- Carries one front and one rear castor under a refrigerator and spreads their load along its thin base sheet. 3,000 a year, two per cabinet.
- Datum: x from the castors' centre line, y from the cabinet's front face, z up from the castors' plates.
- The base sheet lies at z = 31; the cabinet ends at y = 943.
- Castor bolts, M8: x = ±22.5, y = 22, 98, 845, 921. Bolts up into the cabinet, M8: x = ±22.5, y = 132, 811.
- Over each castor a load plate, 69 mm wide, lies above z = 17.
- Each castor pushes up with 1,340 N (410 kg on three).
- A door hinge plate lies against y = 0. The door's 245 N hangs 52 mm in front, 35 mm below the plate's screws it presses back with 245 x 52 / 35 = 360 N.
- M6 screw tips end flush with the hinge plate's back: at z = 4 within 12 mm of the centre line, and at z = 13 up to 35 mm from it.

A castor's 1,340 N must reach a long stretch of the base. A flat strip of 76 x 3 mm would bend. A channel of the same width and thickness, 31 mm high, is about 200 times as stiff, and its two edges bear under the base over the full depth.

I laser-cut and fold it from 3 mm galvanised sheet, which needs no paint in this hidden place. Inside it is 70 mm wide, which leaves the load plate 0.5 mm a side. All twelve holes are 9 mm, for M8, and stay 5 mm clear of the bends.

The front end has two tasks. Its lower corners run right up to the hinge plate and take the 360 N. The rest must keep off the screw tips, so I cut it back by 1 mm: the floor over its middle 45 mm, and the sides from 9 mm upward. The cut is symmetrical, so one channel fits left and right and either hand of the door.

CAD program (build123d, mm):

```python
"""Castor channel. The lower corners of its front end back the hinge plate; the rest of that end is cut back from the screws' tips."""

from math import radians, tan
from build123d import *

DEPTH = 1017
DOOR_T, DOOR_GAP = 60, 12
FRONT = -DOOR_T - DOOR_GAP
BACK = DEPTH + FRONT - 2  # display and lock stand proud
BASE = 153
CASTOR_IN = 60
CASTOR_H = 122
CASTOR_HOLES = (45, 76)
CASTOR_T = 3
BOLT_CLEAR = 9
CHANNEL_W = 76
WEB_W = 45
BOLTS_IN = 132
UP = (Align.CENTER, Align.CENTER, Align.MIN)
SIDES = (-1, 1)


def grid(dx, dy, x=0, y=0):
    return [(x + i * dx / 2, y + j * dy / 2) for i in SIDES for j in SIDES]


BASE_HOLES = grid(CASTOR_HOLES[0], BACK - 2 * BOLTS_IN, y=BACK / 2)


def strip(points, t, radii=None):
    """Section of bent sheet. The metal lies left of the path; inside radii are one thickness unless given."""
    ways = [(Vector(b) - Vector(a)).normalized() for a, b in zip(points, points[1:])]
    stations = [(Vector(points[0]), ways[0])]
    for corner, a, b, r in zip(points[1:], ways, ways[1:], radii or [t] * len(ways)):
        setback = (r + t * (a.cross(b).Z > 0)) * tan(radians(a.get_angle(b) / 2))
        stations += [(Vector(corner) - a * setback, a), (Vector(corner) + b * setback, b)]
    stations.append((Vector(points[-1]), ways[-1]))
    near, far = [[at + Vector(-way.Y, way.X) * depth for at, way in stations] for depth in (0, t)]
    with BuildSketch() as section:
        with BuildLine():
            for k, way in enumerate(ways):
                for side in (near, far):
                    Line(side[2 * k:2 * k + 2])
                    if k:
                        TangentArc(side[2 * k], side[2 * k - 1], tangent=-way)
            Line(near[0], far[0])
            Line(near[-1], far[-1])
        make_face()
    return section.sketch


def channel(width, height, t, radius=None):
    return strip([(-width / 2, height), (-width / 2, 0), (width / 2, 0), (width / 2, height)], t, [radius or t] * 2)


CHANNEL_HOLES = [at for y in (CASTOR_IN, BACK - CASTOR_IN) for at in grid(*CASTOR_HOLES, y=y)] + BASE_HOLES

with BuildPart() as part:
    with BuildSketch(Plane.XZ):
        add(channel(CHANNEL_W, BASE - CASTOR_H, CASTOR_T))
    extrude(amount=-BACK)
    with Locations(*CHANNEL_HOLES):
        Hole(BOLT_CLEAR / 2)
    Box(WEB_W, 2, CASTOR_T, align=UP, mode=Mode.SUBTRACT)
    with Locations((0, 0, 3 * CASTOR_T)):
        Box(CHANNEL_W, 2, BASE - CASTOR_H, align=UP, mode=Mode.SUBTRACT)

result = part.part
```
